- Covers a linear axis's carriage and holds the rollers and felt wipers that lay its sealing strip down. 1000 a year.
- Datum: bed z = 0; x and y from the carriage's centre, y along travel.
- Six tooling pads, 11.5 × 16.5, at x ±33.5, y = 0 and ±37.5, tops at z = 78; the payload plate lies on them.
- Between pads the table is at z = 75, with M3 threads at x ±33.5, y ±18.75. Table sides at x ±39.25.
- Strip: 50 wide, crest at z = 75.3, flat again at y ±65, z = 64.1.
- Rollers: 6 in diameter, 50 long, on 3 mm axles 70 long, at y ±58.5, z = 67.4; a few newtons upward each.
- Felt: 50 × 7 × 3, outside the rollers.
- Grease nipple at y = -12 and screws at y ±4, z = 69, reachable on both sides.
- Overall width up to 82, as the module's.

The cover bears only its rollers' few newtons, so it is a thin ABS moulding: 1.5 mm roof, 1.2 mm sides, 0.6° of draft, parting at the lower rim.

It is 135 mm long, enough to house the strip's whole arch, and 82 mm wide. The roof's top is at z = 77.5, so the payload plate touches only the pads, which come through openings with 0.35 mm of play. Its underside at 76 leaves 0.7 mm over the strip's crest. Outside the flat middle the roof slopes down with the strip.

Four bosses stand on the table and take countersunk M3 screws. Forks at x ±26.2 carry the axles in slots that open downward: the strip pushes up and keeps each axle home, and the mould needs no slides for them.

Ribs back the felt wipers, whose seats at z = 70 squeeze them by a sixth. A 32 mm window in each side uncovers the nipple and screws.

The model, in FreeCAD:

```python
"""Carriage cover."""

import math
import FreeCAD as App
import Part
from FreeCAD import Vector


def sag(radius, run):
    """How far an arc leaves its tangent over that run."""
    return radius - math.sqrt(radius ** 2 - run ** 2)


WIDTH = 82
HEIGHT = 78
LEAD_IN = 0.4
TOP_Z = 64
STRIP_W = 50
STRIP_T = 0.1
CROWN_R, FOOT_R, HUMP_ANGLE = 120, 75, 19.5  # the strip's arch: radii of its crown and feet, and its slope where they meet
HUMP_END = (CROWN_R + FOOT_R) * math.sin(math.radians(HUMP_ANGLE))
PAD_X = 33.5
PAD_PITCH = 37.5
PAD_WIDE = 11.5
PAD_LONG = 16.5
TABLE_L = 2 * PAD_PITCH + PAD_LONG
TABLE_Z = 65.5
RAIL_Z = 75
COVER_L, COVER_FLAT, COVER_Z, COVER_EDGE_R = 135, 94.4, 77.5, 0.6
STEP_Z, STEP_RUN = 75.8, 0.8
NOSE_X, NOSE_Z, NOSE_R = 35.5, 71.5, 3
WINDOW_L, WINDOW_Z, WINDOW_R = 32, 72.8, 1
COVER_WALL, COVER_SIDE_WALL, COVER_PLAY = 1.5, 1.2, 0.35
COVER_BOSS_D, SINK_D = 8.5, 6.7  # countersink for ISO 10642 M3
WIPER_T, WIPER_H, WIPER_SEAT_Z, WIPER_RIB, WIPER_RIB_Z = 3, 7, 70, 1, 66.5  # soft felt, squeezed by a sixth
WIPER_Y = COVER_L / 2 - COVER_WALL - WIPER_T / 2
ROLLER_D = 6
ROLLER_Y = 58.5
ROLLER_Z = TOP_Z + STRIP_T + ROLLER_D / 2 + sag(FOOT_R - (STRIP_T + ROLLER_D) / 2, HUMP_END - ROLLER_Y)
AXLE_D = 3
AXLE_PLAY = 0.1
FORK_X, FORK_T, FORK_L = 26.2, 1.4, 8
DRAFT = 0.6
CLEAR = {3: 3.4, 4: 4.5, 5: 5.5}  # ISO 273, medium
SIDES = (1, -1)
PAD_SPOTS = [(s * PAD_X, k * PAD_PITCH) for s in SIDES for k in (-1, 0, 1)]
COVER_SPOTS = [(s * PAD_X, k * PAD_PITCH / 2) for s in SIDES for k in SIDES]


def both_sides(half):
    return half + [(-x, z) for x, z in reversed(half)]


def block(x, y, z, wide, long, high):
    """A box that stands on the middle of its foot."""
    return Part.makeBox(wide, long, high, Vector(x - wide / 2, y - long / 2, z))


def flared_block(x, y, z, wide, long, high):
    """A block that grows upward by the draft."""
    sections = []
    for rise in (0, high):
        grow = rise * math.tan(math.radians(DRAFT))
        a, b = wide / 2 + grow, long / 2 + grow
        corners = [(a, b), (-a, b), (-a, -b), (a, -b), (a, b)]
        sections.append(Part.makePolygon([Vector(x + i, y + j, z + rise) for i, j in corners]))
    return Part.makeLoft(sections, True, True)


def crosswise(outline):
    """A prism along x over an outline of (y, z), wider than the cover."""
    points = [Vector(-WIDTH, y, z) for y, z in outline]
    return Part.Face(Part.makePolygon(points + points[:1])).extrude(Vector(2 * WIDTH, 0, 0))


def cover_plan(side, end, lean, z):
    """The edges of the cover's plan at that height, counterclockwise."""
    inset = (z - TABLE_Z) * math.tan(math.radians(DRAFT))
    nose_r = NOSE_R - side
    nose_x = NOSE_X - side - nose_r * math.tan((math.pi / 2 - lean) / 2)
    nose_y = COVER_L / 2 - end - nose_r
    corner = [(WIDTH / 2 - side - inset, COVER_FLAT / 2 - inset * math.tan(lean / 2))]
    for angle in (lean, (lean + math.pi / 2) / 2, math.pi / 2):
        corner.append((nose_x + (nose_r - inset) * math.cos(angle), nose_y + (nose_r - inset) * math.sin(angle)))
    outline = both_sides([(x, -y) for x, y in reversed(corner)] + corner)
    p = [Vector(x, y, z) for x, y in outline]
    edges = []
    for i in (0, 2, 3, 4, 5, 7, 8, 10, 11, 12, 13, 15):
        if i in (0, 5, 8, 13):  # noses
            edges.append(Part.Arc(p[i], p[i + 1], p[i + 2]).toShape())
        else:
            edges.append(Part.LineSegment(p[i], p[(i + 1) % 16]).toShape())
    return edges


def cover_form(side, end, roof):
    """The cover's plan, set in by side and end, under a roof line of (y, z)."""
    lean = math.atan2(WIDTH / 2 - NOSE_X, COVER_L / 2 - end - COVER_FLAT / 2)
    foot = cover_plan(side, end, lean, TABLE_Z)
    top = cover_plan(side, end, lean, HEIGHT)
    faces = [Part.Face(Part.Wire(foot)), Part.Face(Part.Wire(top))]
    for low, high in zip(foot, top):
        a, b = [v.Point for v in low.Vertexes]
        d, c = [v.Point for v in high.Vertexes]
        if isinstance(low.Curve, Part.Circle):
            rise = Part.LineSegment(a, d).toShape()
            faces.append(rise.revolve(low.Curve.Center, Vector(0, 0, 1), 90 - math.degrees(lean)))
        else:
            faces.append(Part.Face(Part.makePolygon([a, b, c, d, a])))
    form = Part.Solid(Part.Shell(faces))
    return form.common(crosswise(both_sides([(COVER_L / 2, TABLE_Z), *roof])))


def cover_skin():
    skin = cover_form(0, 0, [(COVER_L / 2, NOSE_Z), (COVER_FLAT / 2 + STEP_RUN, STEP_Z), (COVER_FLAT / 2, COVER_Z)])
    # the outer edges of the two slopes
    edges = [e for e in skin.Edges
             if abs(e.CenterOfMass.y) > COVER_FLAT / 2 + STEP_RUN
             and NOSE_Z < e.CenterOfMass.z < STEP_Z - COVER_EDGE_R]
    return skin.makeFillet(COVER_EDGE_R, edges)


def cover_screw_holes():
    sink = (SINK_D - CLEAR[3]) / 2
    holes = []
    for x, y in COVER_SPOTS:
        hole = Part.makeCylinder(CLEAR[3] / 2, COVER_Z - RAIL_Z, Vector(x, y, RAIL_Z))
        holes.append(hole.fuse(Part.makeCone(CLEAR[3] / 2, SINK_D / 2, sink, Vector(x, y, COVER_Z - sink))))
    return holes


def axle_slot(y):
    """A slot through the forks at that y, with a lead-in at its mouth."""
    r, start = (AXLE_D + AXLE_PLAY) / 2, -(FORK_X + FORK_T)
    lead_z = TABLE_Z + (LEAD_IN - AXLE_PLAY / 2) * math.tan(math.radians(55))
    outline = both_sides([(r, ROLLER_Z), (r, lead_z), (AXLE_D / 2 + LEAD_IN, TABLE_Z)])
    points = [Vector(start, y + i, z) for i, z in outline]
    arc = Part.Arc(points[-1], Vector(start, y, ROLLER_Z + r), points[0]).toShape()
    return Part.Face(Part.Wire([Part.makePolygon(points), arc])).extrude(Vector(-2 * start, 0, 0))


ceiling, table_end = COVER_Z - COVER_WALL, TABLE_L / 2 + COVER_PLAY
roof = [(COVER_L / 2, NOSE_Z - COVER_WALL), (table_end + STEP_RUN, STEP_Z - COVER_WALL), (table_end, ceiling)]
room = cover_form(COVER_SIDE_WALL, COVER_WALL, roof)
# bosses that stand on the table
room = room.cut([Part.makeCylinder(COVER_BOSS_D / 2, COVER_WALL, Vector(x, y, RAIL_Z)) for x, y in COVER_SPOTS])
# wiper seats
room = room.cut([block(0, k * WIPER_Y, WIPER_SEAT_Z, STRIP_W, WIPER_T + WIPER_RIB, WIPER_H) for k in SIDES])
# ribs behind the wipers
room = room.cut([flared_block(0, k * (WIPER_Y - (WIPER_T + WIPER_RIB) / 2), WIPER_RIB_Z,
                              STRIP_W + WIPER_RIB, WIPER_RIB, WIPER_H) for k in SIDES])
# forks for the rollers' axles
# their slots open downward, so that the strip presses each axle home
forks = [flared_block(s * FORK_X, k * ROLLER_Y, TABLE_Z, FORK_T, FORK_L, ceiling - TABLE_Z).cut(axle_slot(k * ROLLER_Y))
         for s in SIDES for k in SIDES]
room = room.cut(forks)

cover = cover_skin().cut(room)
# openings for the pads
cover = cover.cut([block(x, y, ceiling, PAD_WIDE + 2 * COVER_PLAY, PAD_LONG + 2 * COVER_PLAY, COVER_WALL)
                   for x, y in PAD_SPOTS])
# for the grease nipple and the flag screws
window_top = WINDOW_L / 2 - (WINDOW_Z - TABLE_Z) * math.tan(math.radians(2 * DRAFT))
window = crosswise(both_sides([(WINDOW_L / 2, TABLE_Z), (window_top, WINDOW_Z)]))
window = window.makeFillet(WINDOW_R, [e for e in window.Edges
                                      if e.Length > WIDTH and e.CenterOfMass.z > WINDOW_Z - 0.01])
cover = cover.cut(window)
cover = cover.cut(cover_screw_holes())

result = cover.removeSplitter()
Part.show(result)
```
